Two links, one on each side, make an artificial finger's tip joint bend together with its knuckle. Please design the link.

Datum: its first pivot, x toward the second. Both pivots are fixed 2 mm pins, 40.05 mm apart, and the link swings freely on each. With the finger straight, the tip joint's own 3 mm pin crosses the link's plane at x = 35.9, y = 2.8; in every other position it is further from the line between the pivots. On the other side nothing comes within 2.2 mm of that line.

Across the finger there is 1.35 mm of room at the tightest place, between a steel plate and the finger's shell. The highest pull comes when someone drags a dead hand open: about 175 N in each link. No lubrication after assembly, and some damp. The finger's posture depends on the pivot distance, so slack shows at the tip. 900 a year.

With 1.35 mm of room, a flat link 1 mm thick is the natural form. I laser cut it from hard-rolled 301 strip, then ream both holes to 2.03 mm, because play there shows at the fingertip.

The eyes are 4.2 mm across. Beside the hole 2.17 mm² remains, so 175 N gives 81 MPa.

The bar is 2.7 mm wide. Centred on the pivots it would reach y = 1.35, but the 3 mm pin comes down to 2.8 - 1.5 = 1.3, so they would touch. I let the bar run low toward the second eye, by 0.75 mm at its end. At the pin its edge is then at about 0.7, which leaves 0.6 mm. Its lower edge reaches y = -2.1 at most, within the 2.2 mm that is free on that side. The offset adds bending, 175 N x 0.75 mm over 1.2 mm³, about 108 MPa. Together with the 65 MPa of plain pull, that is still far below the strip's yield.

The part in CadQuery (millimetres):

```python
"""Strut."""

import math
import cadquery as cq

LINK_PIN_D = 2
PLAY = 0.03
FIRST_L = {"long": 41, "short": 33}
ANCHOR = (5.6, 25)  # the strut's stud from the knuckle: radius, angle
LEVER = (5, -42)  # the strut's pin from the tip joint: radius, angle
STRUT_T = 1
STRUT_EYE_R = 2.1
STRUT_W = 2.7


def polar(radius, angle):
    return cq.Vector(radius * math.cos(math.radians(angle)), radius * math.sin(math.radians(angle)))


def strut_length(size):
    return (cq.Vector(FIRST_L[size], 0) + polar(*LEVER) - polar(*ANCHOR)).Length


size = "long"

length = strut_length(size)
eyes = [(0, 0), (length, 0)]

# the bar runs low at the far end, to pass the tip joint's pin
bar = (
    cq.Workplane("XY")
    .polyline([(0, STRUT_W / 2), (0, -STRUT_W / 2), (length, -STRUT_EYE_R), (length, STRUT_W - STRUT_EYE_R)])
    .close()
    .extrude(STRUT_T)
)
strut = (
    bar.union(cq.Workplane("XY").pushPoints(eyes).circle(STRUT_EYE_R).extrude(STRUT_T))
    .faces(">Z")
    .workplane(origin=(0, 0, 0))
    .pushPoints(eyes)
    .hole(LINK_PIN_D + PLAY)
)

result = strut
```
